This is the lower shell of the round housing for a quadcopter's satellite receiver and compass. It sits on top of a mast in full sun, and the compass must end up pointing forward without any adjustment.

Datum: the mast's axis, x right, y forward. The mast ends in a disc 19 mm across and 1.2 mm thick, with a flat cut 8 mm forward of the axis. A pad of foam tape, 15 mm across and 1 mm thick, bonds shell and disc.

Inside goes a board 36 mm across and 1 mm thick, with parts beneath it up to 3 mm tall near its middle and 1 mm at its edge. It has three 2.0 mm holes on a 30 mm circle, at 50, 180 and 290 degrees from x. A 3 mm cable drops from it at x = 15.5. The upper shell is a dome, 46 mm across outside and 43.4 mm inside, to be bonded on. Hands will knock the housing with about 5 N. 10,000 a year.

Direction has to pass from the mast's flat to the board, so I build it into the shell at both faces. Underneath, a 2 mm deep collar follows the disc and its flat with 0.1 mm of play. The tape takes up 1 mm of that depth and the chamfer at the mouth 0.3 mm, and the remaining 0.7 mm engages the disc, so the tape holds the housing while the collar takes sideways knocks. Inside, three posts end in 1.6 mm pins that fit the board's holes, whose uneven angles allow only one position.

ASA keeps its strength and colour in sun, and lets radio through. The shell is moulded, and parts at its widest line, 46 mm across. Its floor is 1.3 mm thick at the centre, and its underside is flat inside the collar for the tape. The posts hold the board 5 mm up, which gives 3.7 mm beneath it at the centre.

A raised lip, 42.2 mm across and 0.8 mm high, centres the dome. The room for adhesive round it is 0.6 mm at the joint and, as the dome curves inward, just under 0.2 mm at the lip's top. The cable leaves through a 3.4 mm hole outside the collar.

The part in FreeCAD (millimetres):

```python
"""Puck dish."""

import math

import FreeCAD as App
import Part
from FreeCAD import Vector

SMALL_BOARD_T = 1
LEAD_D = 3
MAST_SEAT_D = 19
SEAT_FLAT_Y, PILOT_WALL, PILOT_H, PILOT_PLAY = 8, 1.1, 2, 0.1  # a flat on the seat points the compass forward
PUCK_D = 46
DISH_H = 6
DISH_BULGE = 6.6
PUCK_WALL = 1.3
PUCK_LIP, PUCK_CABLE_X = (42.2, 40.2, 0.8), 15.5
GPS_BOARD_Z = 5
GPS_POST_PCD = 30
GPS_POST_D = 3
GPS_PIN_D = 1.6
GPS_POST_ANGLES = (50, 180, 290)  # uneven, so that the board fits one way only


def tangent_arc(start, end, angle):
    """An arc in the XZ plane that leaves its start at the angle, and the angle at its end."""
    chord = end - start
    slope = math.atan2(chord.z, chord.x)
    reach = chord.Length / 2 / math.cos((slope - angle) / 2)
    heading = (slope + angle) / 2
    middle = start + Vector(math.cos(heading), 0, math.sin(heading)) * reach
    return Part.Arc(start, middle, end).toShape(), 2 * slope - angle


def lens(d, bulge, z):
    """A lens with a rounded rim over the level z, or under it if the bulge is negative."""
    top = Vector(0, 0, z + bulge)
    shoulder = Vector(d / 2 * math.cos(math.radians(30)), 0, z + bulge / 2)
    edge = Vector(d / 2, 0, z)
    centre = Vector(0, 0, z)
    crown, angle = tangent_arc(top, shoulder, 0)
    rim, angle = tangent_arc(shoulder, edge, angle)
    half = Part.Wire([
        crown,
        rim,
        Part.LineSegment(edge, centre).toShape(),
        Part.LineSegment(centre, top).toShape(),
    ])
    return Part.Face(half).revolve(Vector(0, 0, 0), Vector(0, 0, 1), 360)


GPS_POSTS = [
    App.Rotation(Vector(0, 0, 1), angle).multVec(Vector(GPS_POST_PCD / 2, 0, GPS_BOARD_Z))
    for angle in GPS_POST_ANGLES
]


def seat_outline(grown):
    """That of the mast's seat with its flat, at the collar's mouth."""
    r = MAST_SEAT_D / 2 + grown
    y = SEAT_FLAT_Y + grown
    x = math.sqrt(r**2 - y**2)
    left, right = Vector(-x, y, -PILOT_H), Vector(x, y, -PILOT_H)
    arc = Part.Arc(left, Vector(0, -r, -PILOT_H), right).toShape()
    flat = Part.LineSegment(right, left).toShape()
    return Part.Face(Part.Wire([arc, flat]))


lip_d, room_d, lip_h = PUCK_LIP
dish = lens(PUCK_D, -DISH_BULGE, DISH_H)

# the collar that centres and points the puck on its seat
dish = dish.fuse(seat_outline(PILOT_PLAY + PILOT_WALL).extrude(Vector(0, 0, PILOT_H + 1)))
dish = dish.cut(seat_outline(PILOT_PLAY).extrude(Vector(0, 0, PILOT_H))).removeSplitter()
mouth = [e for e in dish.Edges if e.CenterOfMass.z < -PILOT_H + 0.01]
dish = dish.makeChamfer(0.3, mouth)

dish = dish.cut(lens(room_d, PUCK_WALL - DISH_H, DISH_H))

lip = Part.makeCylinder(lip_d / 2, lip_h, Vector(0, 0, DISH_H))
lip = lip.cut(Part.makeCylinder(room_d / 2, lip_h, Vector(0, 0, DISH_H)))
added = [lip]
for post in GPS_POSTS:
    added.append(Part.makeCylinder(GPS_POST_D / 2, GPS_BOARD_Z - 2.3, Vector(post.x, post.y, 2.3)))
    added.append(Part.makeCylinder(GPS_PIN_D / 2, SMALL_BOARD_T + 0.6, post))
dish = dish.multiFuse(added)

dish = dish.cut(Part.makeCylinder(LEAD_D / 2 + 0.2, DISH_H, Vector(PUCK_CABLE_X, 0, 0)))

result = dish.removeSplitter()
Part.show(result)
```
